A picking arm turns on a hollow neck, and this part ties the neck to the customer's stand. Sizes are from the turning axis and the underside.
- Stand: 400 mm square top, four M16 anchors on a 300 mm square, two 10 mm pins at (±153, 118).
- Neck, at height 20: eight M8 screws on Ø300, at 30° and 60° in each quarter; two 6 mm pins on Ø200 at 30° and 210°.
- A standing cable clamp of Ø126 hangs down to height 4.5; lines need 25 mm round it. They arrive from +y in a band 80 mm wide.
- Four M12 air fittings enter the +y edge at x = ±9 and ±27, height 11.5.
- An upright stop blade, 44 × 12 mm and up to 0.5 over, stands at x = −136 with its foot at height 4. A blow 29 mm above this part bends it; it yields at 372 N m.
- Twisting and tipping: 520 N m each.
- Splashed; water must not stand round the lines. 300 a year.

I rout this from 20 mm 6061 plate and paint it. Everything is reached from the top or the edges, so a casting would save little.

The plate is 336 mm square. Its 18 mm corners run round the anchor centres and leave 9 mm of metal outside each 18 mm hole. A tipping moment of 520 N m pulls the hardest-loaded M8 with about 4 × 520 / (8 × 0.3) = 870 N, which tapped aluminium takes.

The cable well is Ø184 and 16 mm deep. That leaves 29 mm round the clamp and a 4 mm floor, which the stand backs. An 82 mm duct leads from it to y = 150, and the 23 mm of metal beyond holds the air fittings. Two 6 mm drains lie level with the floor.

The blade's slot is 12.8 mm wide to accept thick rolled plate. An M6 set screw from the edge drives the blade into the slot's round end, which centres it. When the blade bends, the slot's lip bears at least 6 × 372,000 / (44 × 16²) = 200 MPa, and the push of the blow comes on top, so the slot is checked with each new blade.

The model, in CadQuery:

```python
"""Base plate."""

import math
import cadquery as cq

TIGHT = -0.03
DRILL_POINT = 0.3  # of its diameter


def at_angles(pcd, angles):
    return [(pcd / 2 * math.cos(math.radians(a)), pcd / 2 * math.sin(math.radians(a))) for a in angles]


PLATE, PLATE_T, PLATE_R = 336, 20, 18
PLATE_PAD_W, PLATE_PAD_OUT = 50, 5  # datum pads on the edges
AIR_PAD_W = 96  # the one on the +y edge also takes the air inlets
ANCHOR_PITCH = 300  # M16 anchors
WELL_D, WELL_DEPTH = 184, 16  # cable well under the neck
FOOT_PCD = 300
FOOT_ANGLES = (30, 60, 120, 150, 210, 240, 300, 330)
FOOT_DOWEL_ANGLE = 30
FOOT_DOWELS = at_angles(200, (FOOT_DOWEL_ANGLE, FOOT_DOWEL_ANGLE + 180))  # a round one and a diamond pin
FOOT_DOWEL_D, FOOT_DOWEL_DEPTH = 6 + TIGHT, 8
STOP_W = 44
STOP_T = 12
STOP_X = -136
STOP_Z = 4
STOP_SLOT_L, STOP_SLOT_W = 55, STOP_T + 0.8
STOP_SLOT_END = STOP_X + STOP_W / 2 + (STOP_SLOT_W - math.sqrt(STOP_SLOT_W ** 2 - STOP_T ** 2)) / 2
DUCT_W = 82
DUCT_Y1 = 150
WELL_Z = 11.5  # the cables and tubes lie so high in the well
AIR_X = (-27, -9, 9, 27)  # air inlets in the plate's edge: their tubes lie in the duct and the well, where nothing moves
PAD_FACE = PLATE / 2 + PLATE_PAD_OUT

# outline with its pads
plate = cq.Workplane("XY").rect(PLATE, PLATE).extrude(PLATE_T).edges("|Z").fillet(PLATE_R)
for k, width in enumerate((PLATE_PAD_W, AIR_PAD_W, PLATE_PAD_W, PLATE_PAD_W)):
    root = width / 2 + 2 * PLATE_PAD_OUT
    pad = (
        cq.Workplane("XY")
        .polyline([
            (PLATE / 2 - PLATE_PAD_OUT, -root),
            (PAD_FACE, -width / 2),
            (PAD_FACE, width / 2),
            (PLATE / 2 - PLATE_PAD_OUT, root),
        ])
        .close()
        .extrude(PLATE_T)
        .rotate((0, 0, 0), (0, 0, 1), 90 * k)
    )
    plate = plate.union(pad)
plate = (
    plate.edges("|Z")
    .filter(lambda e: min(abs(e.Center().x), abs(e.Center().y)) < AIR_PAD_W)
    .fillet(7)
)

# cable well and duct
duct = (
    cq.Workplane("XY", origin=(0, DUCT_Y1 / 2, PLATE_T - WELL_DEPTH))
    .rect(DUCT_W, DUCT_Y1)
    .extrude(WELL_DEPTH)
    .edges("|Z")
    .fillet(8)
)
well = (
    cq.Workplane("XY", origin=(0, 0, PLATE_T - WELL_DEPTH))
    .circle(WELL_D / 2)
    .extrude(WELL_DEPTH)
    .union(duct)
)
plate = plate.cut(well)

# stop slot, anchors, dowels and foot taps
plate = (
    plate.faces(">Z")
    .workplane(origin=(0, 0, PLATE_T))
    .pushPoints([(STOP_SLOT_END - STOP_SLOT_L / 2, 0)])
    .slot2D(STOP_SLOT_L, STOP_SLOT_W)
    .cutBlind(STOP_Z - PLATE_T)
    .rarray(ANCHOR_PITCH, ANCHOR_PITCH, 2, 2)
    .hole(18)
    .pushPoints([(153, 118), (-153, 118)])
    .hole(10)
    .pushPoints(at_angles(FOOT_PCD, FOOT_ANGLES))
    .hole(8)
)

# blind reamed seats of the foot's dowels
core_d = round(FOOT_DOWEL_D - 0.2, 1)
core_depth = FOOT_DOWEL_DEPTH + 0.5
seat = (
    cq.Workplane("XZ")
    .polyline([
        (0, 0),
        (FOOT_DOWEL_D / 2, 0),
        (FOOT_DOWEL_D / 2, -FOOT_DOWEL_DEPTH),
        (core_d / 2, -FOOT_DOWEL_DEPTH),
        (core_d / 2, -core_depth),
        (0, -core_depth - DRILL_POINT * core_d),
    ])
    .close()
    .revolve(360, (0, 0, 0), (0, 1, 0))
)
for x, y in FOOT_DOWELS:
    plate = plate.cut(seat.translate((x, y, PLATE_T)))

# tap for the stop's screw
stop_tap = cq.Workplane("YZ", origin=(-PAD_FACE, 0, 0)).pushPoints([(0, 12)]).circle(6 / 2).extrude(12)

# always open, level with the well's floor
drains = (
    cq.Workplane("XZ", origin=(0, PAD_FACE, 0))
    .pushPoints([(x, PLATE_T - WELL_DEPTH + 3) for x in (38, -38)])
    .circle(6 / 2)
    .extrude(PAD_FACE - DUCT_Y1 + 8)
)

air_inlets = (
    cq.Workplane("XZ", origin=(0, PAD_FACE, 0))
    .pushPoints([(x, WELL_Z) for x in AIR_X])
    .circle(12 / 2)
    .extrude(PAD_FACE - DUCT_Y1)
)

result = plate.cut(stop_tap).cut(drains).cut(air_inlets)
```
